One side plate of a folding knife's handle must also lock the open blade. Measure x from the pivot toward the butt and y from the handle's centre line to its open side. The handle runs from x = −10.9 to 103.1 mm and is 23 mm wide at the nose. A 4.98 mm pivot passes at (0, 1) and a 1.98 mm stop-pin end at (−2.25, −9.4). M2 screws end in the plate at (14.8, −0.6), (54, −6.9), (76, −5.4), (84, 0), (88.6, 0) and (98, 0).

The 2.6 mm blade runs 0.5 mm off the plate. Open, its tang offers a face sloped 8° at x = 4.8, out to y = 8.8, which pushes toward the butt with 1.4 kN. Closed, its 1.45 mm hole takes a 1.6 mm ball at (6.7, 4.8), pressed by 8 to 9 N. The thumb reaches in between x = 3 and 21, and the outer cover leaves 0.3 mm for overtravel. Sweat and rain get in. We need 50,000 a year.

The lock has to be a soft spring for the ball and a stiff strut for 1.4 kN. Both come from one leaf cut out of the plate: 1.5 mm stainless 420, stamped in a progressive die and hardened to 42 HRC.

The leaf is 62 mm long, 8.5 mm wide at its tip and about 4 mm at its root, where the load gives 1,400 / (4 × 1.5) = 233 N/mm². So slender a leaf bows before it crushes, though. Clamped at its root and held at its tip by the tang, with a mean width of about 6 mm and so I = 6 × 1.5³ / 12 = 1.69 mm⁴, it buckles at 20.2 × 200,000 × 1.69 / 62.3² = 1,760 N, 1.26 times the load. That is a thin margin, so a locked sample must carry the 1.4 kN before the die is made. It is shaped here as the closed blade holds it, 0.28 mm in at the tip; it is formed with 3.1 mm of free set. The bend lies 3 mm ahead of the root, so the leaf doesn't bow into the blade.

Only the tip beyond about y = 6.8 is ground to bear, which keeps the lever long. The ball presses into a blind 1.5 mm seat, so its floor sets how far it stands out. Six notches, about 0.5 mm deep, give the thumb grip. The slot is at least as wide as the sheet is thick, for the punch's sake. Tapped straight through, the M2 holes give 1.5 / 0.4 = 3.75 threads.

The model, in CadQuery:

```python
"""Lock liner."""

from math import degrees, radians, sin, sqrt, tan
import cadquery as cq

BLADE_T = 2.6
LINER_T = 1.5
WASHER_T = 0.5
GAP = BLADE_T + 2 * WASHER_T
NOSE, BUTT = (-16, 0, 16), (110, 0, 6)
FLANK = [(-6, 11.6, 2.5), (70, 9.8, 500), (97, 6.8, 16)]
PIVOT = (0, 1)
BORE = 5
HEEL_X = 3.2
STOP_D, STOP_Y = 2.5, -10.4  # far out, since the tang's lock face must pass inside it
PIN_HOLE = 2
STOP_SEAT = 0.3
STOP_X = STOP_D / 2 - HEEL_X - STOP_SEAT
STOP = (PIVOT[0] + STOP_X, PIVOT[1] + STOP_Y)
SLOT_X, LEAF_TIP = 2.6, 4.7
NOTCH_X, NOTCH_PITCH, NOTCH_DEPTH, NOTCH_R, NOTCHES = 13, 1.5, 0.6, 0.3, 6
SLOT_END, SLOT_W, SLOT_END_W = 69, 1.9, 3.6
LEAF_Y, ROOT_Y = 2.8, 5.6  # long, and narrow at its root, the leaf is a light spring but a stiff strut
LEAF_BEND, LEAF_ROOT = 64, 67  # bent ahead of its root, the leaf doesn't bow into the blade
LEAF_LOCK, RAMP = 1.7, 8  # how deep the leaf's tip wedges on the tang's ramp, with all play taken up, and the ramp's slope
PAD_Y, PAD_STEP = 6.8, 0.25  # only the tip's outer part is ground and bears, far from the pivot
LEAF_L = LEAF_ROOT - LEAF_TIP
LEAF_FROM = (LEAF_TIP - SLOT_W / 4, LEAF_Y - SLOT_W / 4)  # in the corner of the slot
BALL_D, BALL_HOLE, DRILL_POINT = 1.6, 1.5, 118  # the ball is pressed to the floor of a blind seat
BALL_PROUD, BALL_INSET = 0.55, 2  # it seats fully in the tang's hole before the leaf can touch the blade
DETENT_D, DETENT_LEAD = 1.45, 0.08  # by this lead the ball draws the closed blade against the stop pin
BALL = (LEAF_TIP + BALL_INSET, LEAF_Y + BALL_INSET)
BALL_SUNK = BALL_D / 2 - sqrt((BALL_D / 2) ** 2 - (DETENT_D / 2 - DETENT_LEAD) ** 2)
BALL_Z = BALL_D / 2 - WASHER_T - BALL_SUNK
BALL_FLOOR = BALL_Z + BALL_D / 2 / sin(radians(DRILL_POINT / 2))
BALL_CONE = BALL_HOLE / 2 / tan(radians(DRILL_POINT / 2))
LEAF_SHUT = WASHER_T + BALL_SUNK - BALL_PROUD
LOCKED = degrees((LEAF_LOCK - LEAF_SHUT) / LEAF_L)
PAD_EDGE, PAD_BEVEL = (LEAF_TIP, PAD_Y - PAD_STEP, -LEAF_SHUT), RAMP - LOCKED  # locked, the pad lies flat on the ramp
BOLSTER_SCREW = (14.8, -0.6)
FRAME_SCREWS = [(54, -6.9), (76, -5.4), (98, 0)]  # from liner to liner, under the scales, at 0.2 N m
M2 = 2
WINDOW_X = 86.3
CLIP_SCREW_PITCH = 4.6
CLIP_SCREWS = [(WINDOW_X + side * CLIP_SCREW_PITCH / 2, 0) for side in (-1, 1)]
LOCK_LINER_SCREWS = [BOLSTER_SCREW, *CLIP_SCREWS, *FRAME_SCREWS]


def flank(x):
    """Half the liner's width along its straight part."""
    (x0, y0, _), (x1, y1, _) = FLANK[:2]
    return y0 + (y1 - y0) * (x - x0) / (x1 - x0)


LOCK_SLOT = [(SLOT_X, flank(SLOT_X), 0.8), (SLOT_X, LEAF_Y - SLOT_W, 4.2), (SLOT_END, ROOT_Y - SLOT_END_W, 1.7),
             (SLOT_END, ROOT_Y, 1.7), (LEAF_TIP + PAD_STEP, LEAF_Y, 1.8), (LEAF_TIP + PAD_STEP, PAD_Y - 2 * PAD_STEP, 1),
             (LEAF_TIP - PAD_STEP, PAD_Y + 2 * PAD_STEP, 1), (LEAF_TIP - PAD_STEP, flank(LEAF_TIP), 0.6)]  # the tip's outer part, with stock to grind off
THUMB_GRIP = [(x + along, flank(x + along) - deep, NOTCH_R) for x in (NOTCH_X + i * NOTCH_PITCH for i in range(NOTCHES))
              for along, deep in ((-NOTCH_DEPTH, 0), (0, NOTCH_DEPTH), (NOTCH_DEPTH, 0))]


def handle(cut=()):
    """The liners' corners, with a cut in the open side."""
    return [NOSE, FLANK[0], *cut, *FLANK[1:], BUTT, *[(x, -y, r) for x, y, r in reversed(FLANK)]]


def outline(corners):
    """A closed wire from its corners, each rounded to its radius."""
    points, arcs = [cq.Vector(x, y) for x, y, _ in corners], []
    for before, at, after, (_, _, radius) in zip(points[-1:] + points, points, points[1:] + points, corners):
        into, out = (at - before).normalized(), (after - at).normalized()
        leg = radius * tan(into.getAngle(out) / 2)
        arcs.append((at - into * leg, at + out * leg))
    first = arcs[0][1]
    wire = cq.Workplane("XY").moveTo(first.x, first.y)
    for start, end in arcs[1:] + arcs[:1]:
        wire = wire.lineTo(start.x, start.y).tangentArcPoint(end.toTuple(), relative=False)
    return wire.close()


def lock_sheet():  # the leaf leans in from its bend
    x, y = LEAF_FROM
    dip = LEAF_SHUT * (LEAF_BEND - x) / (LEAF_BEND - LEAF_TIP)
    sheet = cq.Workplane("XY").rect(2 * BUTT[0], 4 * flank(0)).extrude(LINER_T)
    flat, leaf = (
        cq.Workplane("XZ", origin=(0, y, 0))
        .polyline([(x, tip), (LEAF_BEND, 0), (LEAF_BEND, LINER_T), (x, tip + LINER_T)])
        .close()
        .extrude(-flank(x))
        for tip in (0, -dip)
    )
    return sheet.cut(flat).union(leaf)


liner = lock_sheet().intersect(outline(handle(LOCK_SLOT + THUMB_GRIP)).extrude(GAP, both=True))
for d, places in (BORE, [PIVOT]), (PIN_HOLE, [STOP]), (M2, LOCK_LINER_SCREWS):
    liner = liner.cut(cq.Workplane("XY").pushPoints(places).circle(d / 2).extrude(GAP, both=True))

# the ground pad and the ball's seat
pad = (
    cq.Workplane("XY")
    .box(2 * PAD_STEP, flank(0), GAP, centered=(False, False, True))
    .translate((-2 * PAD_STEP, 0, 0))
    .rotate((0, 0, 0), (0, 1, 0), -PAD_BEVEL)
    .translate(PAD_EDGE)
)
seat = (
    cq.Workplane("XZ", origin=(*BALL, BALL_FLOOR))
    .polyline([(0, 0), (BALL_HOLE / 2, -BALL_CONE), (BALL_HOLE / 2, -LINER_T), (0, -LINER_T)])
    .close()
    .revolve(360, (0, 0, 0), (0, 1, 0))
)
liner = liner.cut(pad).cut(seat)

result = liner
```
